The follower that drives a fishing reel's line guide is a small steel pawl. It stands in a bored plastic stub under the guide and rides in a worm's groove. Something must close the stub and keep the pawl at its depth.

All distances are measured down from the guide's lower face, which is 10 mm wide.
- Stub: thread M7 × 0.75 from 1.2 mm to its end at 6.4 mm.
- Pawl: 3.9 mm shank with its flat end at 8.7 mm. It swivels 44 degrees at each end of the guide's stroke and must stay free, with no more than 0.2 mm of end play.
- The angler changes a worn pawl with an ordinary screwdriver.
- Fully exposed to salt spray.
- 40,000 reels a year, one each.

The pawl's end rubs on this part and the angler unscrews it, so it is metal: 303 stainless, blackened, which turns easily from bar. It pits sooner than 304 in salt spray, so it needs rinsing.

It is a closed nut 8.6 mm across and 10.3 mm long. Screwed up to the guide's lower face, it has its floor at 8.8 mm, 0.1 mm below the pawl. The depth is thus set by the cap's length and not by how hard it is tightened.

The thread engages the stub over 4.4 mm. Above it the bore opens to 7.3 mm for 2 mm, past the plain root of the stub; the last 1.2 mm above the floor stays unthreaded. The wall is 0.8 mm outside the thread. The floor is 1.5 mm thick, so a screwdriver slot 1 mm wide and 0.7 mm deep still leaves 0.8 mm under the pawl.

CAD program (OpenSCAD, mm):

```openscad
// Pawl cap. Z runs up from its slotted lower end; the guide's lower face, from which the brief measures down, is at Z = 10.3.

$fn = 96;

STUB_D = 7;
STUB_PITCH = 0.75;
PAWL_CAP_D = 8.6;
PAWL_CAP_L = 10.3;
PAWL_CAP_FLOOR = 1.5;
PAWL_CAP_THREAD = [2.7, 8.3];
PAWL_CAP_SLOT = 0.7;

r = PAWL_CAP_D / 2;
thread = STUB_D / 2;
core = (STUB_D - STUB_PITCH) / 2;
low = PAWL_CAP_THREAD[0];
high = PAWL_CAP_THREAD[1];
eps = 0.01;

difference() {
    rotate_extrude()
        polygon([
            [0, 0], [r - 0.4, 0], [r, 0.4], [r, PAWL_CAP_L],
            [thread + 0.15, PAWL_CAP_L], [thread + 0.15, high], [thread, high],
            [thread, low], [core, low], [core, PAWL_CAP_FLOOR], [0, PAWL_CAP_FLOOR]
        ]);
    translate([-1 / 2, -(PAWL_CAP_D + 1) / 2, -eps])
        cube([1, PAWL_CAP_D + 1, PAWL_CAP_SLOT + eps]);
}
```
